Two levers of a corkscrew meet on a 2.8 mm pin, and something must hold the smaller one in line against its own weight, 1.1 N·mm, with a margin of at least four, and let it swing 43° aside. From the pin's axis, the small lever offers a notch 1.8 mm behind and up to 4 mm outboard, and the other lever one 3.5 mm ahead and 2.2 to 3.4 mm outboard, each 1.8 mm off centre on opposite sides. There are 7 mm between the ears, but a folded part passes 2.2 mm from the axis; the joint gets wet, and 200,000 are needed a year.

A torsion spring fits in the room round the pin. I choose 0.5 mm hard 301 stainless wire, which stands the wet, coiled to 4.1 mm outside diameter to clear the passing part.

With 6.42 turns the wire in the coil is 73 mm long, and its rate is 190,000 × 0.00307 / 73 = 8 N·mm per radian. Wound up 45° on fitting, it holds with 6 N·mm, more than five times the weight's moment. Swung aside a further 43° it gives 12 N·mm and about 1100 MPa, below the roughly 1400 MPa that the wire bears.

The bore is 3.1 mm. It shrinks by less than 0.1 mm as the small lever swings aside, so it stays free on the pin. The turns are pitched at 0.55 mm, which spaces the two straight legs to meet their notches. The program draws the spring as fitted, already wound up. Made to that shape it would not hold the small lever at all, so the wire former coils it 45° slacker: 6.295 turns, a 3.17 mm bore, and legs 74° apart where the program has 29°. It is then stress relieved.

The part in CadQuery (millimetres):

```python
"""Hinge spring, drawn as fitted: wound up 45° from the shape in which it is made."""

import cadquery as cq

LOWER_WEB = -4
SPRING_WIRE = 0.5
SPRING_R = 1.8
SPRING_PITCH = 0.55
SPRING_TURNS = 6.42
SPRING_LEGS, SPRING_HALF = (-LOWER_WEB, 4.7), SPRING_TURNS * SPRING_PITCH / 2


def spring_path():
    """The wire's centre line: leg in the lower arm, coil, leg in the upper arm."""
    axis = cq.Plane(origin=(0, SPRING_HALF, 0), xDir=(1, 0, 0), normal=(0, -1, 0))
    helix = cq.Wire.makeHelix(SPRING_PITCH, 2 * SPRING_HALF, SPRING_R)
    coil = helix.moved(cq.Location(axis)).Edges()[0]
    start, end = coil.startPoint(), coil.endPoint()
    lower_leg = cq.Edge.makeLine(start - coil.tangentAt(0) * SPRING_LEGS[0], start)
    upper_leg = cq.Edge.makeLine(end, end + coil.tangentAt(1) * SPRING_LEGS[1])
    return cq.Wire.assembleEdges([lower_leg, coil, upper_leg])


path = spring_path()
lower_leg = path.Edges()[0]
spring = (
    cq.Workplane(cq.Plane(origin=lower_leg.startPoint(), normal=lower_leg.tangentAt(0)))
    .circle(SPRING_WIRE / 2)
    .sweep(path, transition="transformed")
)

result = spring
```
